A flat board runs down the outer side of a bent right leg, and its thigh arm needs a lining toward the leg. The datum is the board's corner at the knee, on its centre line.

- Thigh arm: 226 mm long, 9 mm thick, 60 mm wide at the corner and 56 at the end, edges rounded 1.5 mm, end corners 10 mm. At the knee the outline is rounded 105 mm in front and 60 mm behind. The shin arm, bent by 60°, has its own lining beyond the corner's bisector.
- Two bands, 55 mm wide and 1.5 mm thick, pass between board and leg at 80 and 184 mm. Each is tied through a slot 31 mm long, about 17 mm behind the centre line, by a tape 25 mm wide and 1.5 mm thick. The tape's front end is sewn onto the band's board side and reaches 5 to 6 mm in front of the centre line. No adhesive may touch them.
- The leg is 150 × 144 mm (depth × width) at 80 mm and 176 × 162 mm at 184 mm. Its middle lies 22 and 30 mm behind the centre line, and its surface 5 mm from the board.
- A grip patch, 40 × 24 mm and 1.5 mm thick, is glued to the lining's leg side at 132 mm, on the centre line, its length along the arm.
- The lining takes side contact only. Two a year.

The leg comes within 5 mm of the board, so 6 mm EVA foam is squeezed by about 1 mm and touches without pressing hard. Under the grip patch, foam and rubber make 7.5 mm, but the leg's middle lies 26 mm behind the patch's. At the patch's rear edge the leg has curved away by 0.5 to 1 mm and leaves 5.5 to 6 mm, so foam and thigh must give by 1.5 to 2 mm. On the centre line it leaves 8 to 9 mm, so the front half of the patch does not touch. To grip with nearly its whole width, the patch must move 15 mm back; the foam has room for it there, and the squeeze rises to 2.5 mm. I cut it with a knife from self-adhesive sheet.

The outline follows the board, 1.5 mm inside its edge, so the foam stops where the rounding begins. At the knee it ends 0.5 mm short of the bisector, which leaves a 1 mm joint if the next pad does the same.

The bands need the foam's room where the leg is widest. Two notches, 64 mm long with 3 mm corners, open to the rear edge. They reach 22 mm past the nearly flat part of the leg's side. There the leg has curved away by 3 mm, and the band runs about 0.5 mm clear of the foam's face. Its tie does not: the sewn end reaches 2 to 7 mm past the notch and dents the foam by about 1 mm, much as the leg does elsewhere, and the soft foam takes that. A front strip 25 to 28 mm wide remains and keeps the pad in one piece. Between the notches 40 mm of full width is left, just enough for the grip patch.

The part in OpenSCAD (millimetres):

```openscad
/* Spine thigh pad. The spine is the board; the stay, the splints and the black straps are other parts of the brace and do not shape this pad.

The origin is the board's corner at the knee, on its centre line and its outer face: x forward, y toward the leg, z up.
The thigh arm leans back 24 degrees from z, and the foam begins at y = 9, on the board's leg side. */

$fn = 96;

THIGH_LEAN = 24;  // from upright; both knees are locked at their sum
SHIN_LEAN = 36;

// the spine
thigh = 226;
shin = 342;
width = 60;
taper = 1 / 120;
inside_r = 60;
outside_r = 105;
end_r = 10;

PLY = 9;
EDGE_R = 1.5;
PAD = 6;  // EVA foam, cut away wherever a strap passes
PAD_INSET = EDGE_R;
PAD_GAP = 1;
BAND_ROOM = 22;  // a spine pad is cut away so far past the flat part of the leg's side, which ends r - half from the leg's middle
PATCH_R = 3;
BAND_SLOT = 64;  // length of the white webbing's slots
BANDS = [  // along, x, r, half
    [184, -30, 88, 81],  // Upper thigh
    [80, -22, 75, 72],   // Lower thigh
];

half = (THIGH_LEAN + SHIN_LEAN) / 2;
mean = (SHIN_LEAN - THIGH_LEAN) / 2;

function unit(v) = v / norm(v);

function half_width(along) = width / 2 - taper * abs(along);

// A point in the side view, so far from the knee (thigh +, shin -) and ahead of the arm's centre line.
function on_arm(along, x = 0) =
    let (lean = along > 0 ? -THIGH_LEAN : SHIN_LEAN)
    [x * cos(lean) + along * sin(lean), -x * sin(lean) + along * cos(lean)];

// Where the two arms' front (1) or rear (-1) edges meet.
function knee_corner(way, inset = 0) =
    let (reach = way * (width / 2 - inset) / (cos(half) - way * taper * sin(half)))
    [reach * cos(mean), -reach * sin(mean)];

function arm_end(along, way, inset = 0) = on_arm(along, way * (half_width(along) - inset));

// The arc that rounds corner p between its neighbours a and b.
function corner_arc(a, p, b, r, steps = 48) =
    let (
        u = unit(a - p),
        v = unit(b - p),
        h = acos(u * v) / 2,
        centre = p + unit(u + v) * r / sin(h),
        start = p + u * r / tan(h) - centre,
        from = atan2(start[1], start[0]),
        turn = sign(u[1] * v[0] - u[0] * v[1]) * (180 - 2 * h)
    )
    [for (i = [0:steps]) centre + r * [cos(from + turn * i / steps), sin(from + turn * i / steps)]];

module outline(inset = 0) {
    corners = [
        knee_corner(1, inset),
        arm_end(thigh - inset, 1, inset),
        arm_end(thigh - inset, -1, inset),
        knee_corner(-1, inset),
        arm_end(inset - shin, -1, inset),
        arm_end(inset - shin, 1, inset)
    ];
    radii = [outside_r, end_r, end_r, inside_r, end_r, end_r];
    n = len(corners);
    polygon([
        for (i = [0:n - 1])
            each corner_arc(corners[(i + n - 1) % n], corners[i], corners[(i + 1) % n], radii[i])
    ]);
}

// Where foam is left out for a band, from the rear edge inward.
module notch(band) {
    floor_x = band[1] + band[2] - band[3] + BAND_ROOM;
    rotate(THIGH_LEAN)
        translate([floor_x - 2 * width, band[0] - BAND_SLOT / 2])
            offset(r = PATCH_R)
                translate([PATCH_R, PATCH_R])
                    square([2 * width - 2 * PATCH_R, BAND_SLOT - 2 * PATCH_R]);
}

// The thigh's side of the line that halves the knee.
module thigh_side() {
    rotate(-mean)
        translate([-2 * thigh, PAD_GAP / 2])
            square([4 * thigh, 2 * thigh]);
}

translate([0, PLY + PAD, 0])
    rotate([90, 0, 0])
        linear_extrude(PAD)
            difference() {
                intersection() {
                    outline(PAD_INSET);
                    thigh_side();
                }
                for (band = BANDS)
                    notch(band);
            }
```
